This part holds a depth camera level behind a window in a robot's waist. The camera weighs 0.3 kg and is 165 mm wide, 40 mm deep and 30 mm high. Its flat back has two M3 threads 90 mm apart at mid-height and a cable leaving from the middle. That mid-height must be 47 mm above the plate it stands on. The plate can take clinch nuts wherever you want them. During assembly the camera first stands further back, then is pushed forward and screwed down from above, through an opening in a second plate overhead. That opening starts 31 mm behind the camera's back and is 110 mm wide, centred. Expect small jolts from door sills; the view must not shift. One goes in each robot, 200 a year.

The screwdriver decides the shape. The feet's screws must lie well behind the camera, so this is an L with a long foot pointing back. The two M4 holes are 41 mm behind the camera's back and 90 mm apart, clear of the edges of the opening above.

It is cut from 2 mm aluminium 5052 by laser and bent once, with a 2 mm inside radius. Even at 3 g the camera puts 9 N on it. At a 47 mm lever that is 0.42 N·m, or about 6 MPa across the 110 mm width, far below yield, so the bracket takes no set. Pushed backward by those 9 N, the upright and the 37 mm of foot between bend and screws give about 0.2 mm and 0.3° at the camera, and spring back, so the view returns to where it was.

The upright is 61 mm high and ends 1 mm below the camera's top. It has two 3.4 mm holes for the camera's screws, and a 14 mm hole between them lets the cable out straight behind.

The model, in FreeCAD:

```python
"""Camera bracket.

Drawn from the top of the plate it stands on and the middle of the camera's back, with the camera toward -y.
The constants below count z from the floor and y from the robot's drive axle.
"""

import math
import FreeCAD as App
import Part
from FreeCAD import Vector

DEPTH_Z = 484
THIN_DECK_T, WAIST_PLATE_Z = 3, 434
WAIST_PLATE_TOP = WAIST_PLATE_Z + THIN_DECK_T
CAMERA, CAMERA_Y, CAMERA_SCREWS = (165, 40, 30), -151, 90  # depth camera; y of its face, which a foam baffle seals to the window
BRACKET_W, BRACKET_FOOT, BRACKET_SCREWS = 110, 47, 90
SHEET_T = 2  # brackets and carriers


def sin(degrees):
    return math.sin(math.radians(degrees))


def cos(degrees):
    return math.cos(math.radians(degrees))


def drill(d, places, way=(0, 0, 1), depth=20):
    """Cutters for holes from each place along one way."""
    return [Part.makeCylinder(d / 2, depth, Vector(*(*p, -1)[:3]), Vector(*way)) for p in places]


BRACKET_Y = CAMERA_Y + CAMERA[1]
BRACKET_FEET = [(s * BRACKET_SCREWS / 2, BRACKET_Y + BRACKET_FOOT - 6) for s in (-1, 1)]

t, rise = SHEET_T, DEPTH_Z - WAIST_PLATE_TOP
top, back = 2 * t + rise + 10, 2 * t + BRACKET_FOOT


def point(y, z):
    return Vector(-BRACKET_W / 2, y, z)


def arc(r):
    """A quarter turn about the centre of the bend, from the foot to the upright."""
    return Part.Arc(*(point(2 * t - r * sin(k), 2 * t - r * cos(k)) for k in (0, 45, 90))).toShape()


# the bent sheet, seen from the side
upright = Part.makePolygon([point(0, 2 * t), point(0, top), point(t, top), point(t, 2 * t)])
foot = Part.makePolygon([point(2 * t, t), point(back, t), point(back, 0), point(2 * t, 0)])
profile = Part.Wire([arc(2 * t), *upright.Edges, arc(t), *foot.Edges])
bracket = Part.Face(profile).extrude(Vector(BRACKET_W, 0, 0))

corners = [
    e for e in bracket.Edges
    if abs(e.CenterOfMass.y - back) < 1e-3 and abs(abs(e.CenterOfMass.x) - BRACKET_W / 2) < 1e-3
]
bracket = bracket.makeFillet(4, corners)

holes = drill(4.5, [(x, y - BRACKET_Y) for x, y in BRACKET_FEET])
holes += drill(3.4, [(s * CAMERA_SCREWS / 2, -1, rise) for s in (-1, 1)], (0, 1, 0), 4)
holes += drill(14, [(0, -1, rise)], (0, 1, 0), 4)

result = bracket.cut(holes).removeSplitter()
Part.show(result)
```
